A quarter-turn handle locks a top-hinged engine door. Design the tongue on its shaft that catches behind a fixed keeper.

Datum is the shaft's axis. The shaft ends in an 8 mm square, 2.7 mm long, with an M5 thread in its end for a screw that clamps your part. The keeper is a 20 mm square tube, 70 mm long. Its near side is 40 mm below the axis, and it rests on a frame rail whose top is 60 mm below. The shaft's shoulder leaves 1 mm between the keeper's back and your part.

Someone may pull the locked door with 100 N, which bears on the keeper's edge about 44 mm from the axis. Rain gets in, and engine vibration is constant. Quantity: 400 a year.

The tongue must reach past 40 mm and stay short of the rail at 60 mm. At 54 mm it overlaps the keeper by 14 mm and clears the rail by 6 mm.

It is a flat blank, laser cut from 3 mm S235. Since the shaft's square is 2.7 mm long, the screw clamps the 3 mm blank before it meets the shaft, which stops rattle. The square hole is 8.2 mm, for an easy fit.

Pulling the door bends the blank across its thickness, and the hole's edge is the weak section: about 22.5 − 8.2 = 14.3 mm of width. The stress is 100 × 40 / (14.3 × 3² / 6) = 186 MPa, below the 235 MPa yield but not by much. So the tongue is about 23 mm wide at the shaft, and tapers to 18 mm at the tip.

Corners have a 5 mm radius. Tumbling takes off the cut edges, and zinc plating resists the rain.

The model, in OpenSCAD:

```openscad
// Latch cam.

$fn = 96;

CAM_T = 3;
CAM_L = 54;
CAM_R = 5;
SQUARE = 8.2;
eps = 0.01;

// A polygon with rounded corners.
module outline(points, radius = 0) {
    offset(r = radius)
        offset(delta = -radius)
            polygon(points);
}

difference() {
    linear_extrude(CAM_T)
        outline([[-12, -12], [CAM_L, -9], [CAM_L, 9], [-12, 12]], CAM_R);
    translate([-SQUARE / 2, -SQUARE / 2, -eps])
        cube([SQUARE, SQUARE, CAM_T + 2 * eps]);
}
```
